- Holds a pair of uprights on a deck; trays and a head hang on them.
- Datum: on the deck, midway between the uprights, at their inner faces; y points toward the trays; mm.
- Uprights, on each side: x 43 to 83, y −20 to 0 at one end of the robot; x 63 to 83, y −40 to 0 at the other. M5 threads in the inner faces at x ±73, z 22 and 88, and in the outer sides at y −10, z 36 and 74.
- Deck holes for M5: (±62, 24), (±62, 76).
- A bundle of leads, about 70 × 45 with its plugs, passes between the uprights at z 55. Rubber edging, 1 mm thick, keeps it off any cut edge and reaches 2.5 mm over both faces of the sheet.
- A cover lies at z 125.
- Load: 127 N m about x, either way, and 250 N down.
- Indoors, damp at times.
- 4,000 a year, two in each robot.

A moment of 127 N m has to pass from two slim uprights into a flat deck. One laser-cut blank of 2.28 mm S235, with three bends and zinc plating, does it without welding.

A back wall 100 mm high lies against the inner faces, and a cheek grips the outer side of each upright. Screws therefore enter each upright from two directions. If the cheek screws alone took the moment, 38 mm apart, each would bear 127 / 2 / 0.038 = 1.7 kN. On 5 × 2.28 mm of sheet that is 147 MPa.

The cheeks slope from 86 mm high at the uprights to 20 mm at the far end, and work as gussets. The base runs 90 mm out, so that the second row of deck screws has a long lever. A window of 80 × 56 with 16 mm corners passes the leads.

The model, in CadQuery:

```python
"""Foot bracket. Holds a pair of uprights on the deck: a back wall against their inner faces at y = 0, and a cheek on the outer side of each."""

from math import cos, radians, sin
import cadquery as cq

CLEAR = {2.5: 2.9, 3: 3.4, 4: 4.5, 5: 5.5, 6: 6.6}  # ISO 273 medium
UPRIGHT = (40, 20)
UPRIGHT_HOLE_X = 73
FOOT_T, FOOT_LEN, FOOT_H, FOOT_BACK_ZS, FOOT_CHEEK_ZS = 2.28, 90, 100, (22, 88), (36, 74)
FOOT_HOLES = [(x, y) for x in (-62, 62) for y in (24, 76)]
FOOT_WAY = (80, 56, 16)
FOOT_WAY_Z = 55
UPRIGHT_OUT = UPRIGHT_HOLE_X + UPRIGHT[1] / 2


def flange(at, outward, width, t, r, height):
    """A bend and its leg. at: the middle of the sheet's edge, on its underside; outward: degrees about z; height: of the leg's flat."""
    a = radians(outward)
    plane = cq.Plane(origin=at, xDir=(cos(a), sin(a), 0), normal=(sin(a), -cos(a), 0))
    m = sin(radians(45))
    return (
        cq.Workplane(plane)
        .moveTo(0, 0)
        .threePointArc(((t + r) * m, (t + r) * (1 - m)), (t + r, t + r))
        .lineTo(t + r, t + r + height)
        .lineTo(r, t + r + height)
        .lineTo(r, t + r)
        .threePointArc((r * m, t + r - r * m), (0, t))
        .close()
        .extrude(width / 2, both=True)
    )


t, r, inner = FOOT_T, 2.5, UPRIGHT_OUT + 0.05

part = (
    cq.Workplane("XY", origin=(0, t + r, 0))
    .box(2 * (inner - r), FOOT_LEN - t - r, t, centered=(True, False, False))
    .union(flange((0, t + r, 0), -90, 2 * (inner - r) - 1, t, r, FOOT_H - t - r))
)
for s in (-1, 1):
    cheek = (
        cq.Workplane("YZ", origin=(s * inner, 0, 0))
        .polyline([(FOOT_LEN, t + r), (FOOT_LEN, 20), (6, FOOT_H - 14), (-20, FOOT_H - 14), (-20, 12), (10, 12), (10, t + r)])
        .close()
        .extrude(s * t)
    )
    part = part.union(flange((s * (inner - r), (FOOT_LEN + 10) / 2, 0), 90 - s * 90, FOOT_LEN - 10, t, r, 8)).union(cheek)

cheek_holes = (
    cq.Workplane("YZ")
    .pushPoints([(-10, z) for z in FOOT_CHEEK_ZS])
    .circle(CLEAR[5] / 2)
    .extrude(inner + 2 * t, both=True)
)
back_holes = (
    cq.Workplane("XZ")
    .pushPoints([(x, z) for x in (-UPRIGHT_HOLE_X, UPRIGHT_HOLE_X) for z in FOOT_BACK_ZS])
    .circle(CLEAR[5] / 2)
    .extrude(-t)
)
way = (
    cq.Workplane("XZ", origin=(0, 0, FOOT_WAY_Z))
    .rect(*FOOT_WAY[:2])
    .extrude(-t)
    .edges("|Y")
    .fillet(FOOT_WAY[2])
)
floor_holes = cq.Workplane("XY").pushPoints(FOOT_HOLES).circle(CLEAR[5] / 2).extrude(t)

result = part.cut(cheek_holes).cut(back_holes).cut(way).cut(floor_holes)
```
